This case closes a greased pair of gears on the outside of a robot's track frame and carries the sprocket shaft's inner bearing. Datum: the sprocket's axis and the frame's face; x points to the pinion, z outward, in mm.

- Gears: 105 outside at x 0, 85 outside at x 90, both from z 4 to 24. The large gear's hub, 48 across, runs on to the bearing.
- Bearing 6206 (62 x 16) from z 36, held both ways; a 62 x 7 shaft seal outside it.
- The frame, 6 thick, is the case's lid. M6 threads: (22.2, ±61.1), (-36.1, ±51.6), (-63, 0), (112.8, ±48.9), (144, 0). Reamed 6 mm holes: (-7.7, ±62.5), one for a dowel, one for a diamond pin with a collar 8 x 2.
- Room: the sprocket's drum, 152 inside, and a track wheel beside the pinion turn from z 36 outward, and the sprocket hub's flange, 90 across, from z 66. The track's belt, from z 16 outward, runs round the sprocket at a radius of 80 and on to that wheel, past the pinion's axis at 69, on either side.
- Bearing load at peak torque: up to 6.5 kN.
- Cases must be interchangeable. Water and grit; ten a year.

It opens to its two faces only, so it is milled from a block of 6061-T6 in two set-ups.

Its outline is two arcs and their tangents, 17 mm outside a pocket of the same form. The pocket clears the gears by 2.5 mm round their tips and 1.5 mm at their outer faces. The 17 mm rim holds the screws and seals on the frame.

An 80 mm boss carries the bearing between a 54 mm shoulder and a circlip groove, with the seal outside it.

The bearing's middle stands 44 mm off the frame, so 6.5 kN tilts the case with 286 N m, about 1 kN on the most loaded screw. Eight countersunk M6 at 5 kN each would hold 8 kN by friction at 0.2 if the load passed through their middle. It passes up to 35 mm beside it and also twists the joint, which leaves about 6.7 kN. That is hardly more than the load and leaves no margin for the sealant in the joint. So the screws must be of coated steel, class 10.9, and tightened to 8 kN each: they then hold about 10.7 kN, and the load down to a friction of 0.12. With sealant in the joint that must be proven.

The pins only locate. A 9 x 2.3 mm counterbore takes the diamond pin's collar and leaves 3.5 mm of sealing face.

The part in CadQuery (millimetres):

```python
"""Drive housing. Here z counts from the robot's middle: the frame's face, z 0 in the brief, lies at z = 224."""

from math import acos, cos, degrees, radians, sin
import cadquery as cq

hull_half = 218
frame_t = 6
frame_face = hull_half + frame_t
final_module, pinion_teeth, final_teeth = 2.5, 32, 40  # the spur stage from the reducer down to the sprocket
final_gap = final_module * (pinion_teeth + final_teeth) / 2
CLEAR = {3: 3.4, 4: 4.5, 5: 5.5, 6: 6.6, 8: 9, 10: 11, 12: 13.5}


def polar(r, angle, origin=(0, 0)):
    return (origin[0] + r * cos(radians(angle)), origin[1] + r * sin(radians(angle)))


def level(z):
    return cq.Workplane("XY", origin=(0, 0, z))


def two_rounds(z, r, far_r, gap):
    """Two circles on the x axis, with their tangents."""
    angle = degrees(acos((r - far_r) / gap))
    return (
        level(z)
        .moveTo(*polar(r, angle))
        .threePointArc((-r, 0), polar(r, -angle))
        .lineTo(*polar(far_r, -angle, (gap, 0)))
        .threePointArc((gap + far_r, 0), polar(far_r, angle, (gap, 0)))
        .close()
    )


SCREW_HEADS = {  # head diameter, head height, key
    "ISO10642": {6: (13.44, 3.72, 4), 8: (17.92, 4.96, 5)},
}
final_case_rs, final_pocket_rs = (72, 62), (55, 45)
final_screws = [polar(65, a) for a in (70, -70)] + [polar(63, a) for a in (125, 180, -125)] + [polar(54, a, (final_gap, 0)) for a in (-65, 0, 65)]
final_dowels, drive_dowel_d = [polar(63, a) for a in (97, -97)], 6  # a round dowel, and a diamond pin
final_x = frame_face + 4
final_face = 20
final_floor, final_case_face, boss_r = final_x + final_face + 1.5, frame_face + 30, 40
drive_bearing_x = 260
hub_start = drive_bearing_x + 16
boss_end = hub_start + 11
drive_seat_d, drive_shoulder_d, drive_groove = 62, 54, (65, 2.15)  # J7 for the 6206, and the groove of its DIN 472 ring
diamond_seat_d, diamond_seat_deep = 9, 2.3  # the frame shuts the collar in

case = (
    two_rounds(frame_face, *final_case_rs, final_gap)
    .extrude(final_case_face - frame_face)
    .union(level(final_case_face).circle(boss_r).extrude(boss_end - final_case_face))
    .cut(two_rounds(frame_face, *final_pocket_rs, final_gap).extrude(final_floor - frame_face))
    .cut(level(frame_face).circle(drive_shoulder_d / 2).extrude(boss_end - frame_face))
    .cut(level(drive_bearing_x).circle(drive_seat_d / 2).extrude(boss_end - drive_bearing_x))
    .cut(level(hub_start).circle(drive_groove[0] / 2).extrude(drive_groove[1]))
)
case = case.faces(">Z").edges(cq.selectors.RadiusNthSelector(0)).chamfer(1)
case = case.cut(level(frame_face).pushPoints(final_dowels[1:]).circle(diamond_seat_d / 2).extrude(diamond_seat_deep))
case = (
    case.copyWorkplane(level(final_case_face))
    .pushPoints(final_screws)
    .cskHole(CLEAR[6], SCREW_HEADS["ISO10642"][6][0] + 0.2, 90, depth=final_case_face - frame_face)
    .pushPoints(final_dowels)
    .hole(drive_dowel_d, depth=final_case_face - frame_face)
)

result = case
```
